- Holds a vehicle's charge socket behind a plastic side cover 3 thick. No fastener may show outside.
- Datum: the middle of the cover's opening, 78 x 92 with corners of 12.
- The socket's body, 77 x 91, comes through from behind. Its flange, 110 x 96 and 3 thick, must rest 12 behind the cover's inner face.
- The flange has four holes for 4.2 tapping screws 13 long, at 94 x 70.
- Load: 300 N when someone trips over the charging cable.
- Spray and frost.
- 50 a year.

Screws can't go through the cover, so the frame is bonded to its back and the socket is screwed to the frame. I make it of ASA, like many painted vehicle covers, because it bonds well and stands frost and spray.

The flange's place asks for 12 mm, so the frame is one piece cut from 12 mm sheet. A screw 13 long passes 3 of flange and ends 10 deep, 2 short of the cover. The pilot holes are drilled 3.3.

The opening repeats the cover's. Outside, the frame is 112 x 116. Its upright sides are 17 wide, which puts the screws near their middle, with 8 to 9 from hole centre to edge. Top and bottom carry no screws and need only 12.

The bonded face is about 5,800 mm². A 300 N tug puts 0.05 MPa on it, little for an adhesive even when the pull is uneven.

The part in FreeCAD (millimetres):

```python
"""Inlet frame."""

import FreeCAD as App
import Part
from FreeCAD import Vector

INLET_W = 78
INLET_H = 92
INLET_R = 12
INLET_PITCH = (94, 70)
BACKING_T = 12
SIDES = (-1, 1)


def grid(pitch_u, pitch_v, centre=(0, 0)):
    """Two or four places about a centre."""
    return sorted({(centre[0] + a * pitch_u / 2, centre[1] + b * pitch_v / 2) for a in SIDES for b in SIDES})


def slab(w, h, r, z0, z1):
    """A block centred on the Z axis, from z0 to z1, with rounded upright edges."""
    box = Part.makeBox(w, h, z1 - z0, Vector(-w / 2, -h / 2, z0))
    upright = [e for e in box.Edges if e.BoundBox.ZLength > (z1 - z0) / 2]
    return box.makeFillet(r, upright)


def holes(centres, d, z0, z1):
    return [Part.makeCylinder(d / 2, z1 - z0, Vector(x, y, z0)) for x, y in centres]


INLET_SCREWS = grid(*INLET_PITCH)

frame = slab(INLET_W + 34, INLET_H + 24, 10, -BACKING_T, 0)
frame = frame.cut(slab(INLET_W, INLET_H, INLET_R, -BACKING_T, 0))
frame = frame.cut(holes(INLET_SCREWS, 3.3, -BACKING_T, 0))

result = frame
Part.show(result)
```
